A washing robot carries a brush head at each end, on two of these parts. Origin: the outer of two M10 studs in the robot's side wall.

- The inner stud is 33 mm away, toward the robot's middle.
- The head's 25 mm beam lies 71 mm from the origin. At mid-setting, beam and studs are in one line.
- A block on the beam offers two M5 threads, 51.5 mm from the origin and 7 mm either side of that line.
- The head turns about the outer stud, 6 degrees up and down from mid-setting, with firm stops, and is clamped by nuts on both studs.
- With the nuts off, a crew must be able to lift the whole head away without pulling the studs. Until then its own weight should keep it on.
- When the brush props the robot, 45 N push up, 141 mm out from the outer stud.

It is wet all day. 800 a year are needed.

Everything the bracket does lies in one plane, so it is a flat plate: 5 mm 304, laser-cut and tumbled. The laser cuts curved slots as cheaply as round holes.

Over the outer stud it has a hook, open downward. The hook's slot is an arc about the inner stud, so the bracket swings up and off that way; it flares toward its mouth. The inner stud runs in an arc of 33 mm radius and 12 degrees. Its lowered end is a firm stop by itself; its raised end is one only because two pins hold the hook down. At the raised end a gate leads out through the tail. The head's weight holds the hook down and the inner stud away from the gate. Apart from that flare, the studs' slots are 10.3 wide. A separate closed slot, 10 wide, lies between the hook and the beam.

The outer end is an open seat round the beam, with two 5.5 holes for the block's screws.

The hook leaves 15.7 mm of plate above the stud. There 45 × 141 = 6.3 N m on 5 × 15.7² / 6 = 205 mm³ makes 31 MPa, far below yield.

A head pushed up past the raised end turns on about the inner stud, and a plain hook would lift off the outer one; only tight nuts or the head's weight would resist that. So the bracket has two 4 mm holes, 10 mm toward the beam and 7 below the outer stud, and 11 mm toward the inner stud and 5 below, for 4 x 8 stainless spring pins that stand 3 mm out of the outer face. With the nut a turn slack, which is 1.5 mm, they still overlap its 2 mm thick washer by 1.5 mm and catch its 20 mm rim. Play in washer and slot lets the hook rise up to 1.7 mm first. On 33 mm that is 3 degrees, and this stop can be late by as much. It then holds 45 × 174 / 33 = 237 N, which is little for two 4 mm pins. With nut and washer off, the stud passes between them. The plate is the same for both sides of the robot; only the face from which the pins stand out differs.

The part in CadQuery (millimetres):

```python
"""Head bracket."""

import math
import cadquery as cq


def polar(r, degrees, about=(0, 0)):
    return about[0] + r * math.cos(math.radians(degrees)), about[1] + r * math.sin(math.radians(degrees))


def both(*values):
    return sorted({s * v for v in values for s in (-1, 1)})


CLEAR = {2.5: 2.9, 3: 3.4, 4: 4.5, 5: 5.5, 6: 6.6, 8: 8.4, 10: 10.5}
LOCK_R = 33
BRACKET_REACH = 71
BRACKET_T = 5
HEAD_RANGE = (-6, 6)
STUD_SLOT, UNHOOK, TAIL_GATE = 10.3, 45, 185  # a head that is tipped up so far leaves its pivot studs, and draws off the others by that gate
SADDLE_SCREWS = [(-19.5, v) for v in both(7)]
BEAM_D = 25
CATCH_PINS, CATCH_PIN_D = [(10, -7), (-11, -5)], 4  # spring pins 4 x 8, 3 out of the outer face: they catch the washer's rim before the hook can lift off


def shifted(points, by):
    return [(x + by[0], y + by[1]) for x, y in points]


def outline(points, thickness):
    """A plate with a closed outline; a third number rounds that corner."""
    plate = cq.Workplane("XY").polyline([p[:2] for p in points]).close().extrude(thickness)
    for x, y, radius in (p for p in points if len(p) == 3):
        plate = plate.edges("|Z").edges(cq.selectors.NearestToPointSelector((x, y, thickness / 2))).fillet(radius)
    return plate


def arc_slot(center, radius, start, sweep, width):
    """A round-ended slot along an arc, as a solid to cut with."""
    end, middle, turn = start + sweep, start + sweep / 2, math.copysign(90, sweep)
    outer, inner = radius + width / 2, radius - width / 2
    return (
        cq.Workplane("XY")
        .moveTo(*polar(outer, start, center))
        .threePointArc(polar(outer, middle, center), polar(outer, end, center))
        .threePointArc(polar(width / 2, end + turn, polar(radius, end, center)), polar(inner, end, center))
        .threePointArc(polar(inner, middle, center), polar(inner, start, center))
        .threePointArc(polar(width / 2, start - turn, polar(radius, start, center)), polar(outer, start, center))
        .close()
        .extrude(BRACKET_T)
    )


def lock_stud(angle):
    """Where the inner stud lies in the bracket of a head at that angle."""
    return polar(LOCK_R, 180 - angle)


tail, fork, gate = -LOCK_R - 17, BRACKET_REACH, lock_stud(HEAD_RANGE[1])
part = outline([(tail, 17, 7), (tail, -14, 9), (0, -16, 40), (fork + 4, -39, 6), (fork + 4, 0), (fork - 9, 0), (fork - 9, 17, 3), (0, 21, 60)], BRACKET_T)

for angle in (0, HEAD_RANGE[1]):  # the pivot's hook, flared toward its mouth
    part = part.cut(arc_slot(lock_stud(angle), LOCK_R, -angle, -UNHOOK, STUD_SLOT))
part = part.cut(arc_slot((0, 0), LOCK_R, 180 - HEAD_RANGE[1], HEAD_RANGE[1] - HEAD_RANGE[0], STUD_SLOT))
part = part.cut(
    cq.Workplane("XY")
    .moveTo(*polar(12, TAIL_GATE, gate))
    .slot2D(2 * 12 + STUD_SLOT, STUD_SLOT, TAIL_GATE)
    .extrude(BRACKET_T)
)
part = part.cut(cq.Workplane("XY").moveTo(fork, 0).circle(BEAM_D / 2 + 0.2).extrude(BRACKET_T))
part = part.cut(
    cq.Workplane("XY")
    .moveTo(38, -15)
    .slot2D(2 * math.hypot(17, -6) + 10, 10, math.degrees(math.atan2(-6, 17)))
    .extrude(BRACKET_T)
)
part = part.cut(
    cq.Workplane("XY").pushPoints(shifted(SADDLE_SCREWS, (fork, 0))).circle(CLEAR[5] / 2).extrude(BRACKET_T)
)
part = part.cut(cq.Workplane("XY").pushPoints(CATCH_PINS).circle(CATCH_PIN_D / 2).extrude(BRACKET_T))

result = part
```
